The middle of an inspection robot's hull is an upright round chamber for its battery. This part is the chamber's wall. Heights are from its lower end, which hangs 110 mm above the ground.

- Two aluminium plate boxes, cut to fit round a 300 mm cylinder, are welded to it in front and behind.
- A 15 mm floor plate of 6061-T6, cut to suit the bore, is welded in with its underside at 18 mm. A charging receiver of 264 mm diameter hangs below the floor.
- A flange ring, 330 mm outside and 280 inside, is welded on top at 506 mm.
- The battery is 267 mm across its rounded corners.
- Cables pass to each box at 368 mm height, straight ahead and 16° to either side, through bought grommets for 25 mm holes.
- The chamber is tested at 12 bar.
- Hands reach under the lower end.
- 40 a year.

Pressure and welding decide this part. A round wall carries 12 bar as plain hoop tension, so it can be thin, and standard tube gives the shape with no rolling or long seam. I take 6061-T6 tube, 300 mm outside with a 6 mm wall, sawn to 506 mm. The hoop stress is 1.2 × 147/6 = 29 MPa, but that holds only away from the welded plates. The flat floor sags under the pressure and turns the wall with it. Worked as a plate joined to a thin tube, this bends the wall to about 200 MPa at the floor's weld, where softened 6061 yields at about 115 MPa. So the wall gives a little there at 12 bar. The floor itself can carry the load even if its edge turns freely, at 1.24 × 1.2 × 144²/15² = 137 MPa against 240. The boxes fill through the cable holes and load the wall too, which these sums leave out. The welded hull needs a stress calculation as a whole before the 6 mm wall is settled.

The 288 mm bore leaves about 10 mm round the battery's corners and 12 mm round the receiver. The wall runs on 18 mm below the floor plate, as a skirt that shields the receiver's edge.

Six 25 mm holes are drilled radially for the grommets, three toward each box. Both edges of the lower end get a 0.5 mm chamfer on the lathe, since hands meet them. The upper end stays square for its weld.

The model, in FreeCAD:

```python
"""Drum shell. Here z is measured from the ground, so the lower end lies at z = 110; the boxes lie along x."""

import math
import FreeCAD as App
import Part
from FreeCAD import Vector

LEAD_IN = 0.5
DRUM_D, DRUM_WALL, DRUM_LOW = 300, 6, 110
LID_TOP, LID_T = 644, 14
DRUM_RIM_T = 14
DRUM_RIM_TOP = LID_TOP - LID_T
DRUM_HIGH = DRUM_RIM_TOP - DRUM_RIM_T
CROSSOVER_Z, CROSSOVER_D, CROSSOVER_ANGLE = 478, 25, 16  # cable ways between drum and boxes


def circle_of(d, n, z=0, start=0):
    turns = [math.radians(start + k * 360 / n) for k in range(n)]
    return [Vector(d / 2 * math.cos(a), d / 2 * math.sin(a), z) for a in turns]


def radial(d, n, z, start):
    """Points round a cylinder, each with the way out."""
    return [(p, Vector(2 * p.x / d, 2 * p.y / d, 0)) for p in circle_of(d, n, z, start)]


def holes(points, way, d, depth):
    """Holes from the points on a face that looks along way."""
    # each cutter starts clear of the curved face
    return [Part.makeCylinder(d / 2, depth + DRUM_WALL, p + way * DRUM_WALL, way * -1) for p in points]


def disc(d, low, high):
    return Part.makeCylinder(d / 2, high - low, Vector(0, 0, low))


CROSSOVERS = [way for turn in (-CROSSOVER_ANGLE, 0, CROSSOVER_ANGLE) for way in radial(DRUM_D, 2, CROSSOVER_Z, turn)]

shell = disc(DRUM_D, DRUM_LOW, DRUM_HIGH)
shell = shell.cut(disc(DRUM_D - 2 * DRUM_WALL, DRUM_LOW, DRUM_HIGH))
low_edges = [e for e in shell.Edges if abs(e.CenterOfMass.z - DRUM_LOW) < 0.01]
shell = shell.makeChamfer(LEAD_IN, low_edges)
for point, way in CROSSOVERS:
    shell = shell.cut(holes([point], way, CROSSOVER_D, 2 * DRUM_WALL))

result = shell
Part.show(result)
```
